- Passes 150 N m peak from a joint's gear to the next link, which must come off without opening the gear.
- Datum: the link's face, z = 0, on the joint axis; +z points to the gear.
- Link: 116 mm outside; pilot bore 88 mm, 6.5 mm deep; ten M4 threads on a 100 mm circle at 30° steps, none at 0° and 180°; radial 3.4 mm hole at 0°, z = -3.
- The joint's housing begins at z = 7.5. Tools reach in only below it.
- Gear: output ring 85 mm outside, face at z = 8, twelve M4 threads on a 77 mm circle, the first at 15°. Its grease must be refilled from outside, at 29 mm radius.
- Wire tube: 14.98 mm outside, foot at z = -1.
- Shaft seal: 28 mm outside, 4 mm wide, flush with z = 8.
- 9,000 a year.

Nearly every surface is round about one axis, so I turn it from 6061-T6 and mill the rest.

A 3 mm disc lies on the link. That leaves 4.5 mm below the housing, enough for an M4 hexagon head with washer, 3.6 mm high. The screws stay started in the link: their heads pass ten 9.5 mm holes, and an 11° twist brings the shanks into 4.5 mm slots.

An 87.88 mm spigot centres the link, and a 2 mm rim centres the gear's ring. Twelve M4 screws of class 12.9, sunk in the spigot, hold the ring by friction; class 8.8 bears only about 3 N m. At 4 N m each pulls about 5 kN, so 12 × 5,000 × 0.1 × 0.0385 = 231 N m, over the 150. An O-ring groove keeps the grease in.

The tube has 5 mm of bore to be bonded in, against a shoulder. A radial M3 hole at z = -3 meets an axial drilling at 29 mm radius: that is the grease way, and one screw plugs it.

CAD program (build123d, mm):

```python
"""Large output flange."""

import math
from types import SimpleNamespace as Sizes
from build123d import *

LARGE = Sizes(
    name="Large", r=58, out=68, side=67.85, disc=3, gap=4.5, blend=30,  # outside of the housing and of its coupling
    rim=42, slope=19, top=68.5, tip=4, crown=600, edge=12, lid_wall=2.4, lip=4.8,  # lid seat and lid
    m=4, bolt_r=50, bolts=[a for a in range(30, 360, 30) if a != 180], bolt_l=12,  # coupling screws
    keyhole=9.5, twist=11, spigot=44, plug_l=20, grease_r=29, dish_r=23, dish=4, hub=8,  # output flange
    wall=3.5, port_t=11, seat=-26, web=-21, floor=-13, rib=9,  # inside of the housing
    gear_r=55, gear_bolt_r=51, gear_bolts=12, gear_grip=23, gear_bolt_l=30, brim=3,  # size 25 gear unit
    ring_r=42.5, ring_bolt_r=38.5, ring_bolt_l=14, ring_t=10.5, pitch_r=31.5, face_seal_r=34,  # its circular spline
    stator_r=42.5, stack=(-10, 3), coil=5.5, air_r=31.5, rotor_bore=15, sleeve=4,  # motor
    journal=12.5, bearing_r=18.5, bearing_w=7, race=1.9, bearing_z=-24, boss=4,  # 6805 bearings
    cam_bore=12, neck=11, groove=10.5, clip=1.2, bore=8.5, tube_r=7.5, seal_r=14, seal_w=4,  # shaft
    shield_r=53, shield_bolt_r=50, star_r=31.5, washer_r=17.5, code_r=25, head_angle=270,  # shield, brake and encoder
    cones=3, cone_d=34.6, cone_bore=22.4, cone_t=0.5, cone_free=0.7, cone_rise=0.25,  # disc springs: 340 N, so the brake slips at 1.6 N m
    post_r=49, posts=(45, 135, 225, 315),  # the lid's screws
    top_post=12, plug_x=38, plug_pitch=12, wire_x=50.5, wire=2, core=2, amps=16.5,  # under the lid; cores of 1 mm2
    rated=67, peak=150)  # N m; rated holds at 2000 rpm, and the gear bears 108 as the average of a duty
SMALL = Sizes(
    name="Small", r=37.5, out=49.5, side=45.15, disc=2.5, gap=3.5, blend=20,
    rim=27, slope=19, top=59, tip=2, crown=250, edge=9, lid_wall=2, lip=4.4,
    m=3, bolt_r=30.5, bolts=[22.5 + 45 * k for k in range(8)], bolt_l=8,
    keyhole=7.5, twist=15, spigot=26, plug_l=16, grease_r=16, dish_r=11, dish=3, hub=6,
    wall=3, port_t=8.5, seat=-20, web=-16.5, floor=-9, rib=7,
    gear_r=35, gear_bolt_r=32, gear_bolts=8, gear_grip=16, gear_bolt_l=22, brim=2.5,  # size 14 gear unit
    ring_r=25, ring_bolt_r=22, ring_bolt_l=10, ring_t=7, pitch_r=17.7, face_seal_r=19,
    stator_r=25, stack=(-9, 5), coil=4, air_r=17.5, rotor_bore=10, sleeve=3,
    journal=8.5, bearing_r=13, bearing_w=5, race=1.45, bearing_z=-18.5, boss=2.5,  # 6803 bearings
    cam_bore=8, neck=7, groove=6.7, clip=1, bore=5.5, tube_r=5, seal_r=10, seal_w=3,
    shield_r=33.5, shield_bolt_r=30.5, star_r=21, washer_r=12, code_r=15, head_angle=240,
    cones=1, cone_d=23.7, cone_bore=14.3, cone_t=0.4, cone_free=0.5, cone_rise=0.2,  # 75 N and 0.23 N m
    post_r=30, posts=(60, 180, 300),
    top_post=6, plug_x=23, plug_pitch=9, wire_x=31.5, wire=1.3, core=1.6, amps=4,  # cores of 0.75 mm2
    rated=7.8, peak=28)  # and 11 as the average
for j in (LARGE, SMALL):
    j.end = j.disc + j.gap - j.out  # the housing's lower edge
    j.ring_z = j.hub - j.out  # the circular spline's face
    j.nose = j.ring_z - j.seal_w + 0.5  # the motor shaft's lower end
    j.pin_r = j.star_r  # the brake pin's axis: its head meets the arms on their flanks
    j.solenoid_r = j.star_r + 2  # the plunger passes the arms' tips, and pushes on the pin's head
    j.cone_h = j.cones * j.cone_t + j.cone_rise  # the nested disc springs as fitted
    j.o_ring_r = j.gear_bolt_r - j.m / 2 - 2.5
PITCH = {2: 0.4, 2.5: 0.45, 3: 0.5, 4: 0.7, 5: 0.8, 6: 1, 8: 1.25, 12: 1.5}
CLEAR = {2: 2.4, 2.5: 2.9, 3: 3.4, 4: 4.5, 6: 6.6, 8: 8.5}
CAP_HEAD = {2: (3.8, 1.5), 2.5: (4.5, 2), 3: (5.5, 2.5), 4: (7, 3), 6: (10, 5), 8: (13, 6)}  # diameter, key
LEAD = 0.5
SLIP = 0.015
SPIGOT_L = 6
SPIGOT_PLAY = 0.06
PLUG_Z = 3
PLUG_SINK = 0.3
PLUG_WASHER = (5.6, 0.5)  # captive under the plug's head
PILOT_H, PILOT_T, GREASE_D = 2, 1.5, 2.5  # output flange
O_GROOVE_W = 1.5
O_GROOVE_H = 0.75
REGISTER_Z = 10
PRELOAD_T = 0.6
LARGE.bearing_floor, LARGE.bearing_roof, LARGE.preload = LARGE.bearing_z - PRELOAD_T, REGISTER_Z + LARGE.bearing_w, "0.3 thick, free height 2, four waves, 50 N"
SMALL.bearing_floor, SMALL.bearing_roof, SMALL.preload = SMALL.bearing_z, REGISTER_Z + SMALL.bearing_w + PRELOAD_T, "0.35 thick, free height 1.5, three waves, 57 N"
LARGE.steady = Sizes(name="F6702", journal=LARGE.tube_r, bearing_r=10.5, bearing_w=4, race=1, flange=0.8)  # the wire tube's bearing
SMALL.steady = Sizes(name="F6700", journal=SMALL.tube_r, bearing_r=7.5, bearing_w=4, race=0.8, flange=0.8)
LARGE.power = Sizes(name="Large power", poles=2, pitch=5, pin=2, body=(5.2, 10.2, 17), rating="15 A, 30 A peak", colour="white")
LARGE.motor = Sizes(name="Large motor", poles=3, pitch=3.5, pin=2, body=(5.2, 11.8, 17), rating="15 A, 30 A peak", colour="ivory")
SMALL.power = Sizes(name="Small power", poles=2, pitch=3.96, pin=1.4, body=(6, 8, 13), rating="10 A", colour="white")
SMALL.motor = Sizes(name="Small motor", poles=3, pitch=2.54, pin=0.8, body=(6, 8, 13), rating="4 A", colour="ivory")
DOWN = (Align.CENTER, Align.CENTER, Align.MAX)


def polar(r, angle):
    return r * math.cos(math.radians(angle)), r * math.sin(math.radians(angle))


def circle_of(r, angles):
    return [polar(r, a) for a in angles]


def spaced(count):
    """Even angles that leave the x axis free."""
    return [(k + 0.5) * 360 / count for k in range(count)]


def chamfered(points):
    """An outline in which each corner (r, z, c) is broken by c."""
    out = []
    for before, p, after in zip(points[-1:] + points[:-1], points, points[1:] + points[:1]):
        if len(p) == 2:
            out.append(p)
            continue
        for q in (before, after):
            share = p[2] / math.dist(p[:2], q[:2])
            out.append((p[0] + (q[0] - p[0]) * share, p[1] + (q[1] - p[1]) * share))
    return out


def outline(points, plane=Plane.XZ):
    with BuildSketch(plane) as sketch:
        with BuildLine():
            Polyline(chamfered(points), close=True)
        make_face()
    return sketch.sketch


def facing(at, way):
    """A place on a face that looks along way."""
    return Plane(at, z_dir=way).location


def drilled(d, depth):
    Cylinder(d / 2, depth, align=DOWN, mode=Mode.SUBTRACT)


def tap_drill(m, depth):
    """Diameter and depth of the core hole under a thread."""
    return m - PITCH[m], depth + 2 * PITCH[m]


def tapped(m, depth):
    drilled(m, depth)
    drilled(*tap_drill(m, depth))


def on_top(points, z):
    return Locations(*[(x, y, z) for x, y in points])


def from_below(points, z):
    return Locations(*[facing((x, y, z), (0, 0, -1)) for x, y in points])


def band(r0, r1, z0, z1):
    return [(r0, z0), (r1, z0), (r1, z1), (r0, z1)]


def keyholes(j):
    with BuildSketch() as sketch:
        for a in j.bolts:
            with BuildLine(mode=Mode.PRIVATE):
                path = CenterArc((0, 0), j.bolt_r, a, j.twist)
            SlotArc(path, CLEAR[j.m])
        with Locations(*circle_of(j.bolt_r, [a + j.twist for a in j.bolts])):
            Circle(j.keyhole / 2)
    return sketch.sketch


def plug_thread(j):
    return j.plug_l - PLUG_WASHER[1] - (j.r - PLUG_SINK - j.spigot) + 1.2


def plug_hole(j):
    return Locations(facing((j.spigot, 0, -PLUG_Z), (1, 0, 0)))


def o_groove(r, z):
    return outline(band(r - O_GROOVE_W / 2, r + O_GROOVE_W / 2, z, z + O_GROOVE_H))


def output_flange_profile(j):
    floor, pilot = j.dish - SPIGOT_L, j.ring_r + PILOT_T
    return [(j.tube_r - 1, floor, 0.4), (j.dish_r - 2, floor), (j.dish_r, -SPIGOT_L), (j.spigot - SPIGOT_PLAY, -SPIGOT_L, 0.3), (j.spigot - SPIGOT_PLAY, 0), (j.r, 0, 0.3),
            (j.r, j.disc, 0.3), (pilot, j.disc), (pilot, j.hub + PILOT_H), (j.ring_r, j.hub + PILOT_H, 0.3), (j.ring_r, j.hub), (j.seal_r, j.hub, LEAD),
            (j.seal_r, j.hub - j.seal_w), (j.tube_r + SLIP, j.hub - j.seal_w, 0.3), (j.tube_r + SLIP, floor + 1), (j.tube_r - 1, floor + 1)]


j = LARGE

with BuildPart() as part:
    revolve(outline(output_flange_profile(j)), Axis.Z)
    revolve(o_groove(j.face_seal_r, j.hub - O_GROOVE_H), Axis.Z, mode=Mode.SUBTRACT)
    extrude(keyholes(j), j.disc, mode=Mode.SUBTRACT)
    with from_below(circle_of(j.ring_bolt_r, spaced(j.gear_bolts)), -SPIGOT_L):
        drilled(CLEAR[j.m], SPIGOT_L + j.hub)
        drilled(CAP_HEAD[j.m][0] + 0.5, SPIGOT_L)
    with plug_hole(j):  # the grease way, from the plug to the gear's teeth
        tapped(3, plug_thread(j))
        drilled(GREASE_D, j.spigot - j.grease_r + 2)
    with on_top([(j.grease_r, 0)], j.hub):
        drilled(GREASE_D - 0.5, j.hub + PLUG_Z)

result = part.part
```
